Under the loading door of the drone's cargo case, the thin front skin needs a beam. The rear wall uses the same piece, so the volume is 80 a year.

Across is measured from the wall's middle, and height from the ground. The uprights beside the beam have their inner edges at ±297 and stand 10 mm off the skin. Two short bars below end at 370, and the door's lower edge is at 407.

The door's two slide bolts stand on this beam, centred at ±266 and height 387.5, each with two 4 mm rivets 18 mm either side of its centre. Their guides sit on a face 10 mm off the skin, and the bolts slide 3 mm above it. The skin itself takes 4.8 mm rivets.

People rest a 30 kg load on the edge as they pull it out: count on 300 N downward in the middle. Rain and knocks are normal.

The beam has 37 mm of height between the short bars and the door, and 10 mm of depth, set by the uprights and the bolts. A 35 × 10 × 1 mm box section in 6061 fills that room and leaves 2 mm under the door.

It stands on edge against the load. Taken alone, without the skin, it carries 300 N × 594 mm / 4 = 45 N m. With 643 mm³ of section, its rounded corners counted, that is 69 MPa, about a quarter of the yield stress.

It is sawn square to fit between the uprights. The gap is 594 mm, and a bar of that length would leave nothing for the saw: cut 0.3 mm long, it wouldn't go in. So the bar is 593.5 mm long, give or take 0.3, which leaves 0.1 to 0.4 mm at each end. The holes are measured from its middle. Two 4.9 mm holes at ±195 take rivets into the skin. Four of 4.1 mm, at ±248 and ±284, are for the slide bolts, whose rivets also grip the skin.

The rear wall has no bolts, but gets the same holes with plain rivets in them. That keeps one part for both ends. It is anodised after drilling.

The part in OpenSCAD (millimetres):

```openscad
// Crossbar. Seen from outside, x runs along it from the left upright's edge, 297 left of the wall's middle;
// y runs up from its centre line, 387.5 above the ground, and z outward from the skin.

$fn = 96;

RIVET_D = 4.8;
LATCH_RIVET_D = 4;
RAIL_W = 35;
RAIL_T = 10;
RAIL_WALL = 1;
RAIL_R = 1.5;
STILE_U = 314.5;
END_PLAY = 0.25;  // between each end and its upright, for the saw
LATCH_U = 266;
BOLT_RIVET = 18;
SIDES = [1, -1];
STILE_RIVET_U = 195;
length = 2 * STILE_U - RAIL_W;
eps = 0.01;

module rounded_rectangle(wide, high, radius) {
    offset(r = radius)
        square([wide - 2 * radius, high - 2 * radius], center = true);
}

// Along x, lying on z = 0.
module box_tube(wide, high, wall, start, end, radius) {
    translate([start, 0, high / 2])
        rotate([90, 0, 90])
            linear_extrude(end - start)
                difference() {
                    rounded_rectangle(wide, high, radius);
                    rounded_rectangle(wide - 2 * wall, high - 2 * wall, radius - wall);
                }
}

// Holes through both walls, at distances along the centre line.
module drill(d, places) {
    for (x = places)
        translate([x, 0, -eps])
            cylinder(d = d, h = RAIL_T + 2 * eps);
}

difference() {
    box_tube(RAIL_W, RAIL_T, RAIL_WALL, END_PLAY, length - END_PLAY, RAIL_R);
    drill(RIVET_D + 0.1, [for (s = SIDES) length / 2 + s * STILE_RIVET_U]);
    drill(LATCH_RIVET_D + 0.1, [for (s = SIDES, t = SIDES) length / 2 + s * (LATCH_U + t * BOLT_RIVET)]);
}
```
